- Closes the window at the rear of a robot's base and carries everything that plugs in there.
- Datum: base centre line and floor. The window is 164 wide and 130 high, its middle 120 mm up, in a flat machined face. A ledge at 34 mm and a stop block at 203 mm limit the height.
- Two bulkhead connectors, each with a 34 × 81 mm insert, a 43 × 113 mm housing, locking levers 58 mm wide, and four M4 screws at 32 × 103 mm.
- One battery holder: 57 mm square body, 64 × 84 mm lid, two M4 screws 72 mm apart.
- One M12 air union and one earth lug for an M5 screw. The lug needs bare metal.
- Plugs are pulled and knocked daily by rental users.
- Yearly need: 1,500.

The connectors and the battery holder need threads to screw into. With 6 mm S355 plate the M4 and M5 threads are cut straight into the panel, and only the air union needs a nut behind it. The plate also stands knocks on the plugs.

At 196 × 164 mm it overlaps the window by 16 mm at the sides and 17 mm above and below, which gives room for six M5 screws. The connectors stand 62 mm either side of the middle, with the battery holder between them. That leaves 1 mm between the levers and the battery lid. The cut-outs are 35 × 82 mm, half a millimetre clear of the inserts all round. Air union and earth screw share the space below the battery.

The outline and windows are laser cut, then the threads are drilled and tapped in a jig. The earth lug lies on a land milled 0.5 mm deep on the inner face and masked from the powder coat.

CAD program (CadQuery, mm):

```python
"""Connector panel, drawn flat: x runs to the robot's left from the base's centre line, y up from the floor, z inward from the outer face."""

import cadquery as cq

CLEARANCE = {4: 4.5, 5: 5.5}
LUG_LENGTH = 14
PANEL_MIDDLE, PANEL_THICK = (0, 120), 6
CONNECTORS, BATTERY_AT, AIR_IN, EARTH_AT = [(-62, 120), (62, 120)], (0, 126), (16, 69), (-16, 65)
CONNECTOR_CUT = (35, 82)
AIR_THREAD = 12
BATTERY_BOX = 58
EARTH_LAND = 14
PANEL_LAND = 0.5
PANEL_SCREWS = [(u, PANEL_MIDDLE[1] + v) for u in (-80, 0, 80) for v in (74, -74)]
CONNECTOR_SCREWS = [(x + u, y + v) for x, y in CONNECTORS for u in (-16, 16) for v in (51.5, -51.5)]
BATTERY_SCREWS = [(BATTERY_AT[0], BATTERY_AT[1] + v) for v in (72 / 2, -72 / 2)]


def about(centre, wide, high, r):
    return (
        cq.Workplane("XY")
        .center(*centre)
        .rect(wide, high)
        .extrude(PANEL_THICK)
        .edges("|Z")
        .fillet(r)
    )


panel = about(PANEL_MIDDLE, 196, 164, 8)
for at in CONNECTORS:
    panel = panel.cut(about(at, *CONNECTOR_CUT, 3))
panel = panel.cut(about(BATTERY_AT, BATTERY_BOX, BATTERY_BOX, 4))

earth_land = (
    cq.Workplane("XY", origin=(EARTH_AT[0], EARTH_AT[1] + LUG_LENGTH / 2, PANEL_THICK - PANEL_LAND))
    .slot2D(LUG_LENGTH + EARTH_LAND, EARTH_LAND, 90)
    .extrude(2 * PANEL_LAND)
)
panel = panel.cut(earth_land)

# the tapped holes are drawn at the thread's outside diameter
panel = (
    panel.copyWorkplane(cq.Workplane("XY", origin=(0, 0, PANEL_THICK)))
    .pushPoints([AIR_IN])
    .hole(AIR_THREAD + 0.5)
    .pushPoints(PANEL_SCREWS)
    .hole(CLEARANCE[5])
    .pushPoints(CONNECTOR_SCREWS + BATTERY_SCREWS)
    .hole(4)
    .pushPoints([EARTH_AT])
    .hole(5)
)

result = panel
```
